Rubber tracks on an 84 kg robot need fingers that keep them on their tyres.

- Each finger stands on the belt's inner face. One 4.8 mm rivet holds it, 22 mm from the track's centre line. The track's edge is at 35 mm.
- Tyre, measured from the centre line and above the belt: its surface is at least 5.5 mm up at 18 mm and 10 mm up at 26 mm. It is widest, 29.3 mm, at 21 mm up.
- The belt is free of ribs for 30 mm along its length at each finger.
- Fixed brackets cross the fingers' path 80 mm from the belt.
- Side load in a turn on the spot: half the weight at a friction of 0.8, shared by three wheels, so 110 N at 21 mm up.
- Mud, grit, water and frost.
- 64 per robot, 5,120 a year.

At 5,120 a year a mould pays, and glass-filled nylon stands up to grit and knocks.

The blade is 20 mm wide, 3.5 mm thick and 55 mm high. Its outer face is flush with the track's edge, which leaves 2.2 mm between blade and tyre. It ends 25 mm short of the brackets. Just above the foot, 110 N × 16 mm on a section of 20 × 3.5²/6 = 41 mm³ gives 43 MPa. The tyre's push pulls the inside corner between blade and foot open. A sharp corner can treble the stress there to about 130 MPa, while wet glass-filled nylon breaks at about 100 MPa. The corner therefore has a 2 mm radius, which keeps the peak to about 1.5 × 43 = 65 MPa. The radius starts 29.5 mm from the centre line, just outside the tyre's greatest width, and stays well clear of the tyre.

The foot runs in under the tyre's rounded shoulder, where there is little height. It is therefore about 5 mm thick and stops 17.8 mm from the centre line.

The mould opens across the track. The blade has 1° of draft, and the foot and the 8 mm wide slot in the blade taper the same way. The 4.9 mm rivet hole lies square to that direction, so it is drilled afterwards, which saves a sliding core. The gate is on a free side edge at the thick foot.

CAD program (CadQuery, mm):

```python
"""Track guide. The origin lies on the belt's inner face at the rivet's axis, 22 mm from the track's centre line;
x points to the track's near edge, y along the belt and z away from the belt's inner face."""

import cadquery as cq

TRACK_W = 70
GUIDE_X = 22
GUIDE_FACE, GUIDE_HALF = TRACK_W / 2 - GUIDE_X, 10

heel, root, toe = GUIDE_FACE - 1, GUIDE_FACE - 3.5, -4.2  # the foot's ends, and the blade's inner face between them

foot = (
    cq.Workplane("XZ", origin=(0, GUIDE_HALF, 0))
    .polyline([(heel, 0.05), (heel, 8), (root, 8), (root, 4.97), (toe, 4.8), (toe, 0.22)])
    .close()
    .extrude(2 * GUIDE_HALF)
    .edges(cq.selectors.NearestToPointSelector((root, 0, 4.97)))
    .fillet(2)  # the tyre's push would crack a sharp corner at the root
)

# draft on the foot's sides
sides = (
    cq.Workplane("XY")
    .polyline([(heel, -9), (heel, 9), (toe, 8.7), (toe, -8.7)])
    .close()
    .extrude(10)
)
foot = foot.intersect(sides)

blade = (
    cq.Workplane(cq.Plane(origin=(GUIDE_FACE, 0, 0), xDir=(0, -1, 0), normal=(-1, 0, 0)))
    .moveTo(-GUIDE_HALF, 0)
    .lineTo(GUIDE_HALF, 0)
    .lineTo(GUIDE_HALF, 55 - 8)
    .tangentArcPoint((-8, 8))
    .lineTo(-GUIDE_HALF + 8, 55)
    .tangentArcPoint((-8, -8))
    .close()
    .extrude(3.5, taper=1)
)

slot = (
    cq.Workplane("YZ", origin=(GUIDE_FACE, 0, 32))
    .slot2D(24 + 7.8, 7.8, 90)
    .workplane(offset=-4)
    .slot2D(24 + 8, 8, 90)
    .loft(ruled=True)
)

rivet_hole = cq.Workplane("XY", origin=(0, 0, 6)).circle(4.9 / 2).extrude(-8)

result = foot.union(blade).cut(slot).cut(rivet_hole)
```
